Between the two tines of a robot's forearm, whose inner faces are 60 mm either side of the wrist centre, a housing must swing through 235° and carry the tool spindle at right angles to that swing. From the wrist centre, the swing reducer's output face is 52 mm to one side, with a 44 mm pilot and six M5 threads on a 27 mm circle, and gives 56 N m at peak, while its fixed case starts 58 mm out; a 70 × 90 × 10 mm ball bearing has its outer face 57 mm to the other side. The spindle's bearing has an 85 mm body and a 102 mm flange that seats 80 mm ahead with eight M3 screws on a 93 mm circle, and a 50 × 58 × 4 mm seal runs on the spindle behind it. Two greased mitre wheels, 83.5 mm across, mesh inside with their toes 32.5 mm from the centre, and a 20 mm hose enters from behind along the spindle's axis. Both axes are set to zero with 4 mm gauge pins: the swing's goes through the housing into a hole in the reducer's tine, 35.5 mm behind the centre, and the spindle's gauge reaches from a dowel hole in the tool flange, 31.5 mm below the axis, to the housing's underside. Build 400 a year.

Two crossing bores, a closed gear room and an open way for the hose make this a cored casting. A356 keeps the mass at the arm's end low.

Both gear rooms are bored to 85 mm, 0.7 mm clear of the wheels, with floors 31 mm from the centre, 1.5 mm behind the toes. The bearing seats are cut in line with these rooms. Behind the spindle the housing splits into two cheeks with a gap of 71 mm, through which the hose runs straight into the spindle. The cheeks end 57 mm out, 3 mm clear of each tine and 1 mm clear of the reducer's case.

The reducer's side is an 8 mm wall drilled for the six M5 screws. At 56 N m they share 56 / 0.0135 = 4.1 kN, or 0.7 kN each. A threaded port underneath takes grease, and a cap in a 40 mm bore closes the gear room.

The model, in CadQuery:

```python
"""Wrist housing."""

import math
import cadquery as cq

PITCH = {3: 0.5, 4: 0.7, 5: 0.8, 6: 1, 8: 1.25, 10: 1.5, 12: 1.75}
CLEAR = {3: 3.4, 4: 4.5, 5: 5.5, 6: 6.6, 8: 9, 10: 11}
PLUG_D, PLUG_PITCH, PLUG_LENGTH = 10, 1, 8
WRIST_ZERO_PIN = 4
TIGHT = 0.02
THIN_D = 90
THIN_W = 10
WRIST_D, CHEEK_Y, CHEEK_IN, FAR_CHEEK_IN, WRIST_BACK, WRIST_FRONT = 102, 57, 27, 44, 24, 80
GEAR_ROOM, GEAR_FLOOR, ACCESS_D = 85, 31, 40
UNIT_Y = 52
UNIT_BOLTS = 71
UNIT_HUB = 44
UNIT_OUT_BOLTS = 27
SPINDLE_TUBE = 50
RING_BOLTS = 93
LEAD_IN = 0.5


def turned(profile):
    """A solid turned about Z from corners (radius, z)."""
    return cq.Workplane("YZ").polyline(profile).close().revolve(360, (0, 0, 0), (0, 1, 0))


def front(part):
    return part.rotate((0, 0, 0), (0, 1, 0), 90)


def near(part):
    return part.rotate((0, 0, 0), (1, 0, 0), 90)


def far(part):
    return part.rotate((0, 0, 0), (1, 0, 0), -90)


def seat(d, bottom, top):
    """The wall of a bored fit with a lead-in, from the bottom up."""
    return [(d / 2, bottom), (d / 2, top - LEAD_IN), (d / 2 + LEAD_IN, top)]


def holes(places, d, depth, pitch=0, drilled=0):
    """The room that drilled holes leave; they end in a point of 140 degrees."""
    core, bottom = d - pitch, drilled or depth
    step = [(core / 2, -depth), (core / 2, -bottom)] if pitch else []
    point = (0, -bottom - core / 2 * math.tan(math.radians(20)))
    tool = turned([(0, 0), (d / 2, 0), (d / 2, -depth), *step, point]).val()
    return places.eachpoint(lambda loc: tool.moved(loc), True)


def tap(places, d, depth, pitch=0, drilled=0):
    pitch = pitch or PITCH[d]
    return holes(places, d, depth, pitch, drilled or depth + 3 * pitch)


def zero_hole(places, d, depth):
    return holes(places, d, depth, 0.2, depth + 1)


# front barrel
barrel = front(turned([
    (0, WRIST_BACK),
    (WRIST_D / 2 - 4, WRIST_BACK),
    (WRIST_D / 2, WRIST_BACK + 4),
    (WRIST_D / 2, WRIST_FRONT),
    (0, WRIST_FRONT),
]))

# near cheek, with a drafted rim
cheek_r = WRIST_D / 2 - 3
lean = math.atan2(1.5, CHEEK_Y + 2 - CHEEK_IN)
near_cheek = near(turned([
    (0, CHEEK_IN),
    (cheek_r - 3, CHEEK_IN),
    (cheek_r + 3 * math.sin(lean), CHEEK_IN + 3 * math.cos(lean)),
    (cheek_r + (CHEEK_Y - CHEEK_IN) * math.tan(lean), CHEEK_Y),
    (0, CHEEK_Y),
]))

# far cheek, wrapped round circles of radius 42 and 24
c, s = (42 - 24) / 42, math.sqrt(1 - ((42 - 24) / 42) ** 2)
far_cheek = (
    cq.Workplane("XZ", origin=(0, 36, 0))
    .moveTo(42 * c, 42 * s)
    .threePointArc((-42, 0), (42 * c, -42 * s))
    .lineTo(42 + 24 * c, -24 * s)
    .threePointArc((42 + 24, 0), (42 + 24 * c, 24 * s))
    .close()
    .extrude(-(CHEEK_Y - 2 - 36))
    .faces(">Y")
    .edges()
    .fillet(3)
)
fork_room = cq.Workplane("XY").box(WRIST_BACK + 50, FAR_CHEEK_IN, 100, centered=(False, False, True)).translate((-50, 0, 0))
far_boss = cq.Workplane("XZ", origin=(0, FAR_CHEEK_IN + 2, 0)).circle(32).extrude(-(CHEEK_Y - FAR_CHEEK_IN - 2))

wrist = barrel.union(near_cheek).union(far_cheek).cut(fork_room).union(far_boss)

# spindle hole, spindle seal bore and J6 bearing bore
wrist = wrist.cut(front(turned([
    (0, GEAR_FLOOR - 8),
    (SPINDLE_TUBE / 2 + 1, GEAR_FLOOR - 8),
    (SPINDLE_TUBE / 2 + 1, GEAR_FLOOR - 4),
    *seat(SPINDLE_TUBE + 8, GEAR_FLOOR - 4, GEAR_FLOOR),
    *seat(GEAR_ROOM, GEAR_FLOOR, WRIST_FRONT),
    (0, WRIST_FRONT),
])))

# cap bore, gear room and trunnion bearing bore
wrist = wrist.cut(near(turned([
    (0, GEAR_FLOOR - 5),
    *seat(ACCESS_D, GEAR_FLOOR - 5, GEAR_FLOOR),
    (GEAR_ROOM / 2, GEAR_FLOOR),
    (GEAR_ROOM / 2, CHEEK_Y - THIN_W),
    *seat(THIN_D - TIGHT, CHEEK_Y - THIN_W, CHEEK_Y),
    (0, CHEEK_Y),
])))

# J5 unit pilot
wrist = wrist.cut(far(turned([(0, UNIT_Y), *seat(UNIT_HUB, UNIT_Y, CHEEK_Y), (0, CHEEK_Y)])))

# J6 bearing threads
ring = cq.Workplane("YZ", origin=(WRIST_FRONT, 0, 0)).polarArray(RING_BOLTS / 2, 22.5, 360, 8)
wrist = wrist.cut(tap(ring, 3, 9))

# J5 screw holes
ring = cq.Workplane("ZX", origin=(0, UNIT_Y, 0)).polarArray(UNIT_OUT_BOLTS / 2, 90, 360, 6)
wrist = wrist.cut(holes(ring, CLEAR[5], UNIT_Y - FAR_CHEEK_IN + 1))

# J5 zero hole
place = cq.Workplane("ZX", origin=(-UNIT_BOLTS / 2, CHEEK_Y - 2, 0))
wrist = wrist.cut(zero_hole(place, WRIST_ZERO_PIN, CHEEK_Y - FAR_CHEEK_IN))

# grease port
place = cq.Workplane("YX", origin=(50, 0, -WRIST_D / 2))
wrist = wrist.cut(tap(place, PLUG_D, PLUG_LENGTH + 3, PLUG_PITCH, 14))

# J6's gauge reaches here from the tool's dowel hole
place = cq.Workplane("YX", origin=(WRIST_FRONT - 8, 0, -WRIST_D / 2))
wrist = wrist.cut(zero_hole(place, WRIST_ZERO_PIN, 5))

result = wrist
```
